Operators of an X-ray stand must find three joysticks by touch, through gloves, among flat keys that rise 4 mm from the same panel. Each joystick therefore needs a raised base.

The panel is 3 mm thick with a 22.5 mm hole. The joystick has a 44 mm round flange, and below it an M22 barrel with 26 mm of thread, held under the panel by a 5 mm nut. The nearest obstacle is a screw head 7.6 mm across, 34 mm from the joystick's axis. The panel is wiped with disinfectant daily. Three to a system makes 450 a year.

The base is a ring clamped between flange and panel by the joystick's own nut, so it needs no fixing of its own. The barrel allows 26 − 3 − 5 = 18 mm of height. I take 14 mm, which leaves 4 mm of thread past the nut and stands well above the keys.

The bore is 22.5 mm, the same as the panel's hole. The foot is 58 mm across and clears the screw head by about 1 mm. The side tapers inward, and a 4 mm radius leads into a flat top 44 mm across, just the size of the flange. No ledge is left to hold dirt.

For 450 small rings a year, printing in nylon powder saves a mould, and PA12 is tough enough to be clamped. The printed surface is rough, so it is filled and painted for wiping.

The model, in CadQuery:

```python
"""Joystick plinth."""

import cadquery as cq

PANEL_HOLE = 22.5
PLINTH_D = 58
PLINTH_T = 14

result = (
    cq.Workplane("XZ")
    .polyline([(0, 0), (PLINTH_D / 2, 0), (PLINTH_D / 2 - 4, PLINTH_T), (0, PLINTH_T)])
    .close()
    .revolve(360, (0, 0, 0), (0, 1, 0))
    .faces(">Z")
    .edges()
    .fillet(4)
    .faces(">Z")
    .workplane(origin=(0, 0, PLINTH_T))
    .hole(PANEL_HOLE)
)
```
